- Job: spread the load of a palletizing robot's steel stand onto a concrete floor, and anchor it there.
- Above it: four square tubes, 180 × 180 with 8 mm walls, of weldable mild steel. Their centres form a 490 mm square about the plate's middle.
- Below it: a flat hall floor that takes M20 anchors.
- Worst load, when the robot runs onto its stops: 60 kN m overturning and 31 kN m of twist about the vertical.
- Room: a 950 mm square of floor about the plate's middle; a foot of the pallet conveyor stands right beside it.
- Surroundings: dry hall, carton dust.
- Quantity: 400 a year.

The anchors need a wide spread and must clear the posts, whose outer faces lie 335 mm from the middle. An 840 mm square puts the anchors at 375 mm, which leaves 40 mm for a nut and its spanner.

Eight 24 mm holes, at the corners and in the middle of each side, share the load. Tilting about its edge, the plate pulls the three outer anchors with about 60 kN m / 2.83 m = 21 kN each, its weight ignored. The twist adds some 10 kN of shear at a corner.

The corner anchors pull close to the posts, and a middle one bends the 310 mm strip between two posts to about 60 MPa, so a flat 25 mm plate needs no gussets. S235 welds readily to the tubes. The outline, with 25 mm corners and a 260 mm opening in the middle, is laser-cut; the anchor holes are drilled. It is painted after welding, together with the stand.

The part in OpenSCAD (millimetres):

```openscad
// Riser foot.

$fn = 96;

eps = 0.2;

RISER_PLATE = 25;
RISER_OPENING = 260;
RISER_FOOT = 840;
ANCHOR_SPACING = 750;
ANCHOR_HOLE = 24;

module ring(circle, count, start = 0) {
    for (k = [0 : count - 1])
        rotate([0, 0, start + 360 * k / count])
            translate([circle / 2, 0, 0])
                children();
}

module corners(dx, dy) {
    for (i = [-1, 1], j = [-1, 1])
        translate([i * dx / 2, j * dy / 2, 0])
            children();
}

module anchor_hole() {
    translate([0, 0, -eps])
        cylinder(d = ANCHOR_HOLE, h = RISER_PLATE + 2 * eps);
}

module riser_outline(side) {
    difference() {
        offset(r = 25)
            square(side - 2 * 25, center = true);
        circle(d = RISER_OPENING, $fn = 240);
    }
}

difference() {
    linear_extrude(RISER_PLATE)
        riser_outline(RISER_FOOT);
    corners(ANCHOR_SPACING, ANCHOR_SPACING)
        anchor_hole();
    ring(ANCHOR_SPACING, 4)
        anchor_hole();
}
```
